- Clamps a ladder rack's foot to a pickup's bed rail without drilling. Turning a nut on top draws it up.
- Datum: top of an upright sleeve, 13 mm bore and 34 mm long, that guides the part; z up.
- The rail's top is at z = -4 and its inner face 14 mm from the sleeve's axis.
- The rail is 2 to 30 mm thick. A flange up to 20 mm thick hangs 35 mm below its underside, at the inner face; the part reaches round it.
- A pad 4 mm thick and 22 mm wide sits on the part's tip and presses under the rail.
- On the sleeve: 5 mm of washers and an M12 lock nut 14.4 mm high.
- Clamping force: 1.0 to 1.55 kN.
- Road salt. 40,000 a year.

Reaching round the flange puts the pad well off the sleeve's axis, so bending decides the material. The part is a J of 12 mm rod with a bend of 25.5 mm radius, which sets the pad 51 mm from the shank. At 1.55 kN the shank sees 1,550 × 51 / 170 mm³ = 465 MPa. Mild steel would open up, so I use 23MnB4. The thread calls for hardening to class 10.9, with a yield of 900.

The shank starts 22 mm above the sleeve, enough for washers and nut, and runs straight for 100 mm. The tip rises 21 mm after the bend. Lowered, the pad reaches under a 49 mm rail, and the bend clears a 40 mm flange.

The M12 thread is 72 mm long. On rails up to 33 mm it stays inside the sleeve, but near that limit it still takes most of the bending, to be tested. On a 30 mm rail it ends only 3 mm up inside the sleeve, so at 1.55 kN its 9.85 mm root sees 1,550 × 51 × 31/34 / 94 mm³ = 767 MPa. That is 20% over the 640 yield of class 8.8, and such a hook would bend there; at class 10.9 it is 15% under the yield. The pad is welded on before hardening, and zinc plating comes after. At class 10.9, hydrogen from the plating bath could crack the tightened hook at its thread, so it is baked at about 200 °C within four hours of plating.

CAD program (FreeCAD, mm):

```python
"""Hook. z = 0 is the top of the sleeve, whose axis stands at y = 54; the tip lies toward -y."""

import FreeCAD as App
import Part
from FreeCAD import Vector

BUSH_D = 20
PLATE = 4
FOOT_W = 72
FOLD_Y = FOOT_W / 2
LIP_Y = FOLD_Y + 2 * PLATE
HOOK_Y = LIP_Y + BUSH_D / 2
HOOK_D, HOOK_R, HOOK_TOP = 12, 25.5, 22
HOOK_DROP, HOOK_TIP = 78, 21  # the tip rises behind the flange of an open bed rail, up to its sheet

# 23MnB4, hardened to class 10.9 with the pad welded on, zinc plated, then baked at about 200 °C within four hours
shank = Part.makeCylinder(HOOK_D / 2, HOOK_TOP + HOOK_DROP, Vector(0, HOOK_Y, -HOOK_DROP))
section = Part.Face(Part.Wire(Part.makeCircle(HOOK_D / 2, Vector(0, HOOK_Y, -HOOK_DROP), Vector(0, 0, -1))))
bend = section.revolve(Vector(0, HOOK_Y - HOOK_R, -HOOK_DROP), Vector(-1, 0, 0), 180)
tip = Part.makeCylinder(HOOK_D / 2, HOOK_TIP, Vector(0, HOOK_Y - 2 * HOOK_R, -HOOK_DROP))

result = shank.multiFuse([bend, tip]).removeSplitter()
Part.show(result)
```
